Job: one of a pair of bars on top of a post, which together stop the far end of a shaft on a test bench. Thick shafts end against the bars' front ends. A 20 mm shaft is lowered between them.

The post is 20 mm thick along the shaft and 90 mm wide. Each bar is held by one M6 screw from above, into a thread 17 mm deep in the post's top. The threads are 28 mm either side of the shaft's centreline. The front end must stand 50 mm ahead of the post's mid-plane. The underside ahead of the post lies level with the axis of a 40 mm shaft, 2 mm below the post's top.

The shafts have ground surfaces that must not be marked. Allow a hand's push of 150 N along the bar. Ten a year.

Ground shafts slide past and against this bar, so it is acetal, milled from plate: softer than the shaft and slippery.

It is 80 x 34 x 20 mm. With the screws at 28 mm, a width of 34 mm leaves 22 mm between the pair, enough for a 20 mm shaft. The outer sides come flush with the post.

One screw alone would let the bar turn. A slot across the underside, 20.2 mm wide and 2 mm deep, therefore straddles the post. It keeps the bar square and brings its underside down to the required level. The 150 N push bears on a shoulder of 34 x 2 mm, which is 2.2 MPa.

The bar reaches 50 mm forward and 30 mm back from the screw. The screw's head is sunk 7 mm; 11 mm of acetal remains under it.

CAD program (FreeCAD, mm):

```python
"""Guide bar."""

import FreeCAD as App
import Part
from FreeCAD import Vector

CLEAR = {3: 3.4, 4: 4.5, 5: 5.5, 6: 6.6, 8: 9.0}
COUNTERBORE = {4: (7.5, 4.5), 5: (9.5, 5.5), 6: (11.0, 7.0), 8: (15.0, 9.0)}
SUPPORT_T = 20
BAR_L, BAR_W, BAR_T, BAR_SHIFT, BAR_SEAT = 80, 34, 20, 10, 2
BAR_SEAT_W = SUPPORT_T + 0.2


def bore(shape, places, d, depth):
    for p in places:
        shape = shape.cut(Part.makeCylinder(d / 2, depth, p - Vector(0, 0, depth)))
    return shape


def counterbored(shape, places, m, depth):
    shape = bore(shape, places, CLEAR[m], depth)
    return bore(shape, places, *COUNTERBORE[m])


bar = Part.makeBox(BAR_L, BAR_W, BAR_T, Vector(BAR_SHIFT - BAR_L / 2, -BAR_W / 2, 0))
bar = bar.cut(Part.makeBox(BAR_SEAT_W, BAR_W, BAR_SEAT, Vector(-BAR_SEAT_W / 2, -BAR_W / 2, 0)))
bar = counterbored(bar, [Vector(0, 0, BAR_T)], 6, BAR_T)

result = bar.removeSplitter()
Part.show(result)
```
